It surrounds a 250 W heating nest and keeps the heat in; 6,000 a year. Datum: the flask's centre, z up, x toward the terminals.
- Nest with 3 mm cord on its back: radius 58.6; flat bottom at z −58.5; hem 4 mm thick, z −4 to 0, out to radius 72, cemented on. Wire at about 470 °C under boiling water, up to 540 °C under a hot charge, with short peaks of 605 °C in a dry run.
- Tray: flat ring from radius 63.4 at z −70.9, sunk and drained inside. Three screw heads, 8 mm across, stand on it at radius 88, at 30°, 150° and 270° anticlockwise from x.
- Cord tails leave at z −8, y ±5.5, to x 78, then drop. The one at +5.5 climbs from the lowest turn behind the others.
- Terminals: 21 mm wide, from x 70.5 outward.
- Cut-out: 15.8 mm across, 13 mm long, with tabs for its leads out to 22 mm, touching the cord; axis through the datum, 13° downward, 40° clockwise from x. Fitted from above.
- Housing: radius 86 at the top.
- Load 20 N. Spills must drain.

At 470 °C, with peaks of 605 °C, and with little load, ceramic fibre board is the natural choice. It must be of alkaline earth silicate wool, which bears this heat easily; the dust of the usual aluminosilicate fibre can cause cancer when breathed in. Milling needs no mould, but it costs machine time and makes dust, which must be drawn off at the cutter. Everything therefore opens upward for one set-up, and grooves and corners suit a 16 mm cutter.

The outside radius is 80 mm, which gives a wall of 21.4 mm and still leaves air to the housing. The floor is 12.4 mm thick, with a 5 mm hole at the lowest point for spills.

The sole widens to radius 83.7 mm for 3 mm of height. That fits between the three screw heads with 0.3 mm to spare, so the bowl centres itself. On so broad a ring, 20 N is nothing.

Two niches, 38 mm wide, are cut in to radius 69 mm for the terminals and the cut-out's connections. The wall is down to about 10.5 mm there, and to 4 mm where the lower tail's groove passes, which is the price of a compact housing. A slot through the wall takes the cut-out, a groove lets the lower tail climb, and a sill at z −11 carries both tails out.

The part in OpenSCAD (millimetres):

```openscad
// Insulating bowl. Rigid fibre; the nest's hem lies on its top, and its floor drains into the tray's well.

$fn = 180;
eps = 0.01;

SHEET = 0.8;
FOOT_H = 14;
FOOT_R = 88;
FLOOR = FOOT_H + SHEET;
LIP_Z = 156.5;
NEST_R = 53.6;
KNIT = 2;
BACK_R = NEST_R + KNIT;
HEM_T = 4;
DIMPLE_DEEP = 55;
HEEL_A = 67;
NEST_FLOOR = -DIMPLE_DEEP - 3.5;
CORD_D = 3;
BED_R = BACK_R + CORD_D;
TAIL_A = 270;
TAIL_TOP = -8;
GROOVE_R = 65;
GROOVE_BEND = 33;
POST_H = 70;
TRAY_Z = FLOOR + POST_H;
DECK_Z = TRAY_Z + SHEET;
// the heads of the tray's screws centre the sole
BOWL_R = 80;
SOLE_R = FOOT_R - 4.3;
SOLE_H = 3;
// two niches in the bowl's outside, for terminal block and cut-out
NICHE_R = 69;
NICHE_W = 38;
CHANNEL_W = 16;
SILL_W = 20;
GROOVE_X = GROOVE_R - CHANNEL_W / 2;
GROOVE_Z = NEST_FLOOR + 0.5 + CHANNEL_W / 2;
SILL_Z = TAIL_TOP - CORD_D;
WEEP_D = 5;  // a spill runs out here into the tray's sunk and drained middle
BLOCK_PITCH = 11;
CUTOUT_A = 230;
CUTOUT_TILT = 13;
CUTOUT_TOP = 22;

base = DECK_Z - LIP_Z;
brim_a = asin(HEM_T / BED_R);
arc_steps = 48;

// Radius and height of a point that lies so many degrees below the bulb's equator.
function on_bulb(r, angle) = [r * cos(angle), -r * sin(angle)];

heel = on_bulb(BED_R, HEEL_A);

module body() {
    rotate_extrude()
        polygon(concat(
            [for (i = [0 : arc_steps]) on_bulb(BED_R, brim_a + (HEEL_A - brim_a) * i / arc_steps)],
            [
                [heel[0], NEST_FLOOR],
                [WEEP_D / 2, NEST_FLOOR],
                [WEEP_D / 2, base],
                [SOLE_R, base],
                [SOLE_R, base + SOLE_H],
                [BOWL_R, base + SOLE_H],
                [BOWL_R, -HEM_T]
            ]
        ));
}

// Upright slot; the centre of its lower end is the origin.
module slot() {
    hull()
        for (y = [0, CHANNEL_W])
            translate([0, y]) circle(d = CHANNEL_W);
}

// The groove's section, as seen from the centre of its bend.
module groove_section() {
    translate([GROOVE_BEND, 0]) rotate(90) slot();
}

module groove() {
    run = GROOVE_X - GROOVE_BEND;
    rise = -GROOVE_Z - GROOVE_BEND;

    translate([run, BLOCK_PITCH / 2, -rise]) {
        // along the floor
        rotate([0, 90, 0])
            translate([0, 0, -run])
                linear_extrude(run + eps) groove_section();
        // bend
        rotate([90, 0, 0])
            rotate(-90)
                rotate_extrude(angle = 90) groove_section();
        // up to the brim
        translate([0, 0, -eps])
            linear_extrude(rise + eps) groove_section();
    }
}

module niche() {
    translate([NICHE_R + NICHE_W / 2, 0, base - eps])
        linear_extrude(-base + eps)
            offset(r = CHANNEL_W / 2) offset(delta = -CHANNEL_W / 2)
                square(NICHE_W, center = true);
}

difference() {
    body();

    // groove for the lower tail; it drains to the floor
    groove();

    // sill for both tails
    translate([NICHE_R - NICHE_W / 2, -SILL_W / 2, SILL_Z])
        cube([NICHE_W, SILL_W, CHANNEL_W]);

    for (a = [0, CUTOUT_A - TAIL_A])
        rotate(a) niche();

    // the cut-out drops into this slot
    rotate(90 + CUTOUT_A - TAIL_A)
        rotate([90 + CUTOUT_TILT, 0, 0])
            translate([0, 0, BED_R - KNIT])
                linear_extrude(CUTOUT_TOP) slot();
}
```
